A robot's lifting shaft, 20 mm thick, has a steel collar near each end. If position control fails, the collars are the last stops, and they shouldn't strike metal on metal.

At the upper end of travel the lower collar, 38 mm across, comes up under a nut whose nose is 33 mm across. They are then 5 mm apart. At the lower end the upper collar, also 38 mm, comes down on a fixed ledge, a flat ring from 22 to 39.5 mm across. There they are 8 mm apart, and both faces are to be cushioned. In both places 2 mm must stay free in normal work. A stalled drive presses with up to 790 N, weight included. The shaft also turns. One design should serve all three places: 900 a year.

The gaps settle the thickness. One pad in 5 mm and two in 8 mm, each time with 2 mm left free, both give 3 mm. So a single flat ring fits all three places, laser cut from nitrile sheet with no tool to pay for.

The outside is 33 mm, the same as the nut's nose, so the whole ring is backed there and stays inside the 38 mm collars. The bore is 21 mm, which keeps it 0.5 mm off the turning shaft.

That leaves 509 mm² of rubber. The stalled drive's 790 N presses it with about 1.6 MPa, moderate for solid rubber. Each ring is glued to its collar or to the ledge, so it needs no holes or lip.

CAD program (CadQuery, mm):

```python
"""Buffer."""

import cadquery as cq

QUILL_D = 20
NOSE_D = 33
BUFFER_T = 3

outer = NOSE_D
inner = QUILL_D + 1
height = BUFFER_T

result = cq.Workplane("XY").circle(outer / 2).circle(inner / 2).extrude(height)
```
